Above a steered wheel, a loop of cable winds and unwinds in a low round housing. The housing's cover also serves as the shelf for two motor drivers.

Positions are from the steering axis:
- Four posts with M6 threads, on a 400 mm circle at 45°.
- The housing's wall, 440 outside, is welded underneath.
- The steering gearbox stands 240 away, so the cover must stay inside that.
- Two drivers of 0.9 kg. Their M5 screws are at x = ±25 and ±125, y = ±87, and reach 5 mm below the drivers' feet. Nothing may touch the moving cable.
- Two guard hoops of 10 mm rod are welded in at x = ±165, y = ±110.
- One cable enters at x = 0, y = 165, through a grommet for a 35 mm hole.

Outdoor use. Forty a year.

The drivers sit on top, the wall and the posts meet the underside, and both faces are flat, so a laser-cut disc of 6061 is enough, with the driver holes tapped afterwards.

The diameter is 460. That leaves a 10 mm ledge outside the housing's wall for its weld, and 10 mm to the steering gearbox.

The drivers' screws set the thickness at 6 mm. They reach 5 mm into the cover, so their tips stay inside the metal and can't rub the cable below. The M5 threads then hold over one full diameter, plenty for drivers of 0.9 kg, and no nuts are needed inside the closed housing.

The eight tapped holes follow the drivers' feet. Four 6.6 mm holes let the cover drop onto its posts, so it lifts off with drivers and guards in place. The hoops stand in 10.3 mm holes, which locate them for welding.

The part in build123d (millimetres):

```python
"""Drum lid."""

import math
from build123d import *

GROMMET = (35, 28, 42, 37.5, 2)  # hole, bore, flange, barb, and their thickness
FOOT = 12
CARRIAGE_R = 235
DRUM_BOLTS = 400
LID_T = 6
DRIVER, DRIVERS_AT, GUARD, GUARD_Y, GUARD_D = (150, 120, 45), [(-75, 0), (75, 0)], (330, 70, 30), 110, 10
CLEAR = {3: 3.4, 5: 5.5, 6: 6.6, 8: 9, 10: 11, 12: 13.5}
BOTH = (-1, 1)


def sin(angle):
    return math.sin(math.radians(angle))


def cos(angle):
    return math.cos(math.radians(angle))


def circle(d, count, start=0):
    """Points on a bolt circle."""
    return [(d / 2 * cos(start + 360 * k / count), d / 2 * sin(start + 360 * k / count)) for k in range(count)]


def feet(size):
    """The four screw holes of a bought box."""
    return grid(size[0] + 2 * FOOT, size[1] - 20)


def grid(width, length):
    """The corners of a centred rectangle."""
    return [(i * width / 2, j * length / 2) for i in BOTH for j in BOTH]


def bores(points, d):
    """Round holes in the open sketch."""
    with Locations(*points):
        Circle(d / 2, mode=Mode.SUBTRACT)


def shifted(points, at):
    return [(u + at[0], v + at[1]) for u, v in points]


def crosswise(size, at):
    """The screw holes of a box that stands with its width along y."""
    return shifted([(v, u) for u, v in feet(size)], at)


DRUM_POSTS = circle(DRUM_BOLTS, 4, 45)
GUARD_FEET = grid(GUARD[0], 2 * GUARD_Y)
DRIVER_SCREWS = [p for at in DRIVERS_AT for p in crosswise(DRIVER, at)]
LID_HOLE = (0, 165)

with BuildPart() as piece:
    with BuildSketch():
        Circle(CARRIAGE_R - 5)
        bores(DRUM_POSTS, CLEAR[6])
        bores(DRIVER_SCREWS, 5)
        bores(GUARD_FEET, GUARD_D + 0.3)
        bores([LID_HOLE], GROMMET[0])
    extrude(amount=LID_T)

result = piece.part
```
